- Closes the gear room of a small steering servo, holds the upper shaft ends and carries the servo on its mounts. 50,000 a year.
- Datum: middle of the servo's underside, z up, y lengthwise.
- Middle case: seam at z 23.7, 40.4 x 20 mm; its deck rises inside to z 24.4. Screw passages, 2.3 mm wide, at x ±7.5, y ±17.7, for 2 mm screws that end at z 29.6.
- Output axis at y 10: bearing 6 x 10 x 3 from z 34.9, needing 0.25 mm end play. A horn turns above z 40.3; its 4.3 mm ball, at radius 15.5, hangs down to z 38.7.
- Gear pins, 1.5 mm, at y -1 (top z 36.0) and y -10.02 (top z 35.2). Gears reach z 33.6; on the pin at y -1 a wheel 14.8 mm across lies at z 31.3 to 33.5.
- Output wheel: 17.3 mm across, z 27.6 to 30.8. Its 2 mm lug, at radius 5.9 and up to z 33.6, points to +y at neutral and must stop 92° each way, at 49 N.
- Mounts: under z 27, four 4-40 screws on 48.2 x 10 mm.
- Dust, -10 to 60 °C.

This part sets the upper ends of three shafts, so it has to keep its size in damp air and heat. Glass-filled PBT does that, and one moulding gives all the seats in one shot. The mould parts at the flanges' underside, with 0.6° of draft both ways.

Side walls are 1 mm at the seam, which leaves the 17.3 mm wheel about 0.27 mm a side. The roof is 1.2 mm, raised round the output to house the bearing and cored out beneath. The bearing seat's shoulder touches only the outer ring.

Each pin socket is round with three flats: the bore places the pin and the flats grip it lightly. Two ribs hang from the roof to z 31.6, overlap the lug by 2 mm, and are braced behind against the 49 N.

The flanges are 2.5 mm thick, each with a triangular rib up to the case's end wall. Their 4.4 mm holes are slotted to the ends. Long thread-forming screws bite in four corner bosses.

CAD program (FreeCAD, mm):

```python
"""Top case."""

import math
import FreeCAD as App
import Part
from FreeCAD import Vector

DRAFT = 0.6
LEAD_IN = 0.3
CASE_W, CASE_L, CASE_R = 20, 40.4, 1.2  # at the upper seam
UPPER_SEAM = 23.7
TOP_WALL = 1.0
FLOOR = 1.2
EDGE_R = 0.4
TOP_Z, RELIEF_Z, PLATEAU_Z, PAD_Z = 36, 37, 37.8, 36.5
CEILING_Z = TOP_Z - FLOOR
CASE_SCREW_X, CASE_SCREW_Y = 7.5, 17.7
CASE_SCREWS = [(sx * CASE_SCREW_X, sy * CASE_SCREW_Y) for sy in (1, -1) for sx in (1, -1)]
CASE_PILOT_D, CASE_PILOT_DEPTH, CASE_CLEAR_D, CASE_BOSS_R = 1.6, 10, 2.3, 1.7
FLANGE_Z, FLANGE_T, FLANGE_W, FLANGE_SPAN, FLANGE_R = 27, 2.5, 19, 54.8, 1.3
FLANGE_TOP = FLANGE_Z + FLANGE_T
MOUNT_X, MOUNT_Y, MOUNT_HOLE_D = 5, 24.1, 4.4
MOUNT_SLOT_W = 2.6
MOUNT_HOLES = [(sx * MOUNT_X, sy * MOUNT_Y) for sy in (1, -1) for sx in (1, -1)]
RIB_T, RIB_H, RIB_END = 1.1, 3.4, 27
PLATEAU_R, RELIEF_LEFT, RELIEF_END, PLATEAU_TAB = 9.5, -8.5, 19.7, (-1.5, 5.8)
RELIEF_FLANK = [(-4.5, -RELIEF_END), (-2.9, -10), (-1.3, -6), (-0.3, -4.2), (4, 1), (6.4, 3)]
NOTCH_W = 2.1
NOTCHES = [(-3.6, -5.5, 1), (-4.1, -9.5, 1), (-6.4, -5.5, -1), (-6.4, -9.5, -1)]  # closed end, and the side to which each opens
RAMP_Y, END_RAMP_Y = (0.2, 1.6), 18.3
BOSS_R, BOSS_Z, CROWN_R, CROWN_Z = 6.5, 39, 5.2, 39.8
PAD = [(0.4, -4.5), (-2.6, -RELIEF_END), (8.9, -RELIEF_END), (8.9, -4.5)]
COVER_CORING = [(-7.3, -3), (-7.3, 3), (3.6, 2.4), (-1.6, -3)]
STAGES = [(0.3, 10, 53), (0.3, 12, 48), (0.3, 12, 48), (0.4, 13, 42)]
CENTRES = [m * (pinion + wheel) / 2 for m, pinion, wheel in STAGES]
CENTRE_ALLOWANCE = 0.02  # the end pin stands this much further out, so that the tips of its two meshes clear the roots
OUTPUT_Y = 10
MIDDLE_Y = OUTPUT_Y - CENTRES[3]
END_Y = MIDDLE_Y - CENTRES[2] - CENTRE_ALLOWANCE
PIN_D, MIDDLE_PIN_L, END_PIN_L, MIDDLE_PIN_Z, END_PIN_Z = 1.5, 13.8, 7.8, 22.2, 27.4  # DIN 5402-3 needle rollers, never over size or length
PIN_BOSS_R, PIN_END_GAP, SOCKET_D = 1.7, 0.2, PIN_D + 0.02
PIN_GRIP = 0.04
GEAR_TOP = 33.6
END_PLAY = 0.25
BEARING_BORE, BEARING_D, BEARING_W, BEARING_Z = 6, 10, 3, 34.9  # MR106ZZ
STOP_LUG_D = 2
STOP_LUG_TOP = 33.6
TRAVEL = 92
STOP_RIB_T, STOP_RIB_Z, STOP_RIB_FROM, STOP_BRACE_L = 1.4, 31.6, 5.35, 3.8
UP = Vector(0, 0, 1)


def slope(height, angle=DRAFT):
    return height * math.tan(math.radians(angle))


def polygon(points, z):
    """A closed outline at height z."""
    return Part.makePolygon([Vector(x, y, z) for x, y in points + points[:1]])


def prism(points, z, height):
    return Part.Face(polygon(points, z)).extrude(UP * height)


def rectangle(width, length, z):
    x, y = width / 2, length / 2
    return polygon([(-x, -y), (x, -y), (x, y), (-x, y)], z)


def rounded_rectangle(width, length, radius, z, x=0, y=0):
    dx, dy = width / 2 - radius, length / 2 - radius
    arcs = [Part.makeCircle(radius, Vector(x + sx * dx, y + sy * dy, z), UP, start, start + 90)
            for sx, sy, start in ((1, 1, 0), (-1, 1, 90), (-1, -1, 180), (1, -1, 270))]
    edges = []
    for arc, following in zip(arcs, arcs[1:] + arcs[:1]):
        edges += [arc, Part.makeLine(arc.Vertexes[-1].Point, following.Vertexes[0].Point)]
    return Part.Wire(edges)


def loft(lower, upper):
    return Part.makeLoft([lower, upper], True, True)


def case_outline(z, grow=0.0):
    """The case's plan at height z, grown all round."""
    return rounded_rectangle(CASE_W + 2 * grow, CASE_L + 2 * grow, max(CASE_R + grow, 0.6), z)


def pin_socket(y, mouth, floor):
    """A round socket with three flats and a lead-in. The bore places the gear pin, and the flats grip it with little hoop stress; pliers draw the pin again."""
    flat_r = (PIN_D - PIN_GRIP) / 2
    corners = [(2 * flat_r * math.cos(math.radians(a)), y + 2 * flat_r * math.sin(math.radians(a))) for a in (90, 210, 330)]
    base = Vector(0, y, mouth)
    bore = Part.makeCylinder(SOCKET_D / 2, floor - mouth, base)
    socket = bore.common(prism(corners, mouth, floor - mouth))
    return socket.fuse(Part.makeCone(flat_r + 0.2, flat_r - 0.1, LEAD_IN, base))


def gear_room():
    """The inside of the top case, between its four screw bosses."""
    ends = ((UPPER_SEAM, 0), (CEILING_Z, slope(CEILING_Z - UPPER_SEAM)))
    room = loft(*[rectangle(CASE_W - 2 * (TOP_WALL + play), CASE_L - 2 * (TOP_WALL + play), z) for z, play in ends])
    for x, y in CASE_SCREWS:
        room = room.cut(loft(*[
            rounded_rectangle(4 + 2 * (CASE_BOSS_R + play), 4 + 2 * (CASE_BOSS_R + play), CASE_BOSS_R + play, z,
                              x + math.copysign(2, x), y + math.copysign(2, y))
            for z, play in ends]))
    return room


def circles(part, radius, z):
    """The part's round edges of that radius at height z."""
    return [e for e in part.Edges if isinstance(e.Curve, Part.Circle)
            and abs(e.Curve.Radius - radius) < 0.005 and abs(e.Curve.Center.z - z) < 0.005]


def relief_band():
    """The raised band that runs from the far end into the plateau round the output."""
    height = PLATEAU_Z - TOP_Z
    foot, knee, waist, neck, shoulder, join = [Vector(x, y, TOP_Z) for x, y in RELIEF_FLANK]
    sides = Part.makePolygon([join, Vector(0, OUTPUT_Y, TOP_Z), Vector(RELIEF_LEFT, OUTPUT_Y, TOP_Z),
                              Vector(RELIEF_LEFT, -RELIEF_END, TOP_Z), foot, knee])
    flank = Part.BSplineCurve()
    flank.interpolate([knee, waist, neck, shoulder, join])
    band = Part.Face(Part.Wire(sides.Edges + [flank.toShape()])).extrude(UP * height)
    band = band.multiFuse([
        Part.makeCylinder(PLATEAU_R, height, Vector(0, OUTPUT_Y, TOP_Z)),
        Part.makeBox(PLATEAU_TAB[1] - PLATEAU_TAB[0], RELIEF_END - OUTPUT_Y, height, Vector(PLATEAU_TAB[0], OUTPUT_Y, TOP_Z)),
    ]).removeSplitter()
    r = NOTCH_W / 2
    for x, y, side in NOTCHES:
        inner, outer = x + side * r, x + side * 4 * NOTCH_W
        start, end = Vector(inner, y + r, TOP_Z), Vector(inner, y - r, TOP_Z)
        closed_end = Part.Arc(start, Vector(x, y, TOP_Z), end).toShape()
        rest = Part.makePolygon([end, Vector(outer, y - r, TOP_Z), Vector(outer, y + r, TOP_Z), start])
        band = band.cut(Part.Face(Part.Wire([closed_end] + rest.Edges)).extrude(UP * height))
    return band


widest = slope(FLANGE_Z - UPPER_SEAM)
thrust_z = GEAR_TOP + END_PLAY

# Shell, drafted both ways from the underside of the flanges
case = loft(case_outline(FLANGE_Z, widest), case_outline(TOP_Z, widest - slope(TOP_Z - FLANGE_Z)))
case = case.makeFillet(EDGE_R, [e for e in case.Edges if e.CenterOfMass.z > TOP_Z - 0.01])
case = case.fuse(loft(case_outline(UPPER_SEAM), case_outline(FLANGE_Z, widest))).removeSplitter()

# Slotted flanges, each with a rib
flanges = Part.Face(rounded_rectangle(FLANGE_W, FLANGE_SPAN, FLANGE_R, FLANGE_Z)).extrude(UP * FLANGE_T)
slot_l = FLANGE_SPAN - 2 * MOUNT_Y
for x, y in MOUNT_HOLES:
    flanges = flanges.cut(Part.makeCylinder(MOUNT_HOLE_D / 2, FLANGE_T, Vector(x, y, FLANGE_Z)))
    slot_y = math.copysign(FLANGE_SPAN / 2, y)
    flanges = flanges.cut(Part.makeBox(MOUNT_SLOT_W, slot_l, FLANGE_T, Vector(x - MOUNT_SLOT_W / 2, slot_y - slot_l / 2, FLANGE_Z)))
case = case.fuse(flanges).removeSplitter()
rib = loft(rectangle(RIB_T, 2 * RIB_END, FLANGE_TOP),
           rectangle(RIB_T - 2 * slope(RIB_H, 2 * DRAFT), CASE_L - EDGE_R, FLANGE_TOP + RIB_H))
case = case.fuse(rib).removeSplitter()

# Relief, with a ramp up to the plateau and another down to the case's end
relief = relief_band()
for profile in (
    [(-CASE_L, RELIEF_Z), (RAMP_Y[0], RELIEF_Z), (RAMP_Y[1], PLATEAU_Z), (-CASE_L, PLATEAU_Z)],
    [(END_RAMP_Y, PLATEAU_Z), (CASE_L / 2 - EDGE_R, TOP_Z + 0.1), (CASE_L / 2, PLATEAU_Z)],
):
    outline = Part.makePolygon([Vector(-CASE_W, y, z) for y, z in profile + profile[:1]])
    relief = relief.cut(Part.Face(outline).extrude(Vector(2 * CASE_W, 0, 0)))
case = case.fuse(relief).removeSplitter()
pad = prism(PAD, TOP_Z, PAD_Z - TOP_Z)
pad = pad.makeFillet(0.7, [e for e in pad.Edges if abs(e.CenterOfMass.z - (TOP_Z + PAD_Z) / 2) < 0.01])
case = case.fuse(pad).removeSplitter()

# Stepped boss round the output
boss_base = Vector(0, OUTPUT_Y, PLATEAU_Z)
boss = Part.makeCylinder(BOSS_R, BOSS_Z - PLATEAU_Z, boss_base)
boss = boss.fuse(Part.makeCylinder(CROWN_R, CROWN_Z - PLATEAU_Z, boss_base)).removeSplitter()
boss = boss.makeFillet(EDGE_R, circles(boss, BOSS_R, BOSS_Z) + circles(boss, CROWN_R, CROWN_Z))
case = case.fuse(boss).removeSplitter()

# Gear room, cored out under the relief
case = case.cut(gear_room())
case = case.cut(prism(COVER_CORING, CEILING_Z, RELIEF_Z - TOP_Z))
coring_h, coring_y = PLATEAU_Z - TOP_Z, COVER_CORING[1][1] + FLOOR
coring_base = Vector(0, OUTPUT_Y, CEILING_Z)
coring = Part.makeCylinder(PLATEAU_R - FLOOR, coring_h, coring_base)
coring = coring.cut(Part.makeCylinder(BEARING_D / 2 + FLOOR, coring_h, coring_base))
coring = coring.cut(Part.makeBox(CASE_W, 2 * coring_y, coring_h, Vector(-CASE_W / 2, -coring_y, CEILING_Z)))
case = case.cut(coring).removeSplitter()

# Bearing seat and the shaft's way out
seat_r, seat_z, mouth_r = BEARING_D / 2 + 0.01, BEARING_Z + BEARING_W + END_PLAY, BEARING_BORE / 2 + 0.3
seat = [(0, CEILING_Z), (seat_r + LEAD_IN, CEILING_Z), (seat_r, CEILING_Z + LEAD_IN), (seat_r, seat_z), (seat_r - 0.7, seat_z),
        (seat_r - 0.7, seat_z + 0.2), (mouth_r, seat_z + 0.2), (mouth_r, CROWN_Z), (0, CROWN_Z)]
half = Part.Face(Part.makePolygon([Vector(r, OUTPUT_Y, z) for r, z in seat + seat[:1]]))
case = case.cut(half.revolve(Vector(0, OUTPUT_Y, 0), UP, 360)).removeSplitter()

# Sockets for the gear pins
case = case.multiFuse([Part.makeCylinder(PIN_BOSS_R, TOP_Z - 0.1 - thrust_z, Vector(0, y, thrust_z))
                       for y in (MIDDLE_Y, END_Y)]).removeSplitter()
for y, top in ((MIDDLE_Y, MIDDLE_PIN_Z + MIDDLE_PIN_L), (END_Y, END_PIN_Z + END_PIN_L)):
    case = case.cut(pin_socket(y, thrust_z, top + PIN_END_GAP))

# Two ribs that the stop lug meets, each braced behind
root_z, reach = PLATEAU_Z - FLOOR, CASE_W / 2 - TOP_WALL - STOP_RIB_FROM + 0.1
face = STOP_LUG_D / 2 - slope(root_z - STOP_LUG_TOP)
stops = []
for side in (1, -1):
    outlines = []
    for z in (STOP_RIB_Z, root_z):
        inset = slope(root_z - z)
        near, far = STOP_RIB_FROM + inset, STOP_RIB_FROM + reach - inset
        brace = STOP_RIB_FROM + STOP_RIB_T - inset
        front, back, brace_end = -face - inset, -face - STOP_RIB_T + inset, -face - STOP_BRACE_L + inset
        outlines.append(polygon([(side * near, front), (side * far, front), (side * far, back),
                                 (side * brace, back), (side * brace, brace_end), (side * near, brace_end)], z))
    stop = loft(*outlines)
    stop.Placement = App.Placement(Vector(0, OUTPUT_Y, 0), App.Rotation(UP, side * (90 - TRAVEL)))
    stops.append(stop)
case = case.multiFuse(stops).removeSplitter()

# Pilot holes for the case screws, with a lead-in
for x, y in CASE_SCREWS:
    base = Vector(x, y, UPPER_SEAM)
    case = case.cut(Part.makeCone(CASE_PILOT_D / 2 + slope(CASE_PILOT_DEPTH / 2), CASE_PILOT_D / 2 - slope(CASE_PILOT_DEPTH / 2), CASE_PILOT_DEPTH, base))
    case = case.cut(Part.makeCone(CASE_CLEAR_D / 2, CASE_PILOT_D / 2, 2 * LEAD_IN, base))

result = case.removeSplitter()
Part.show(result)
```
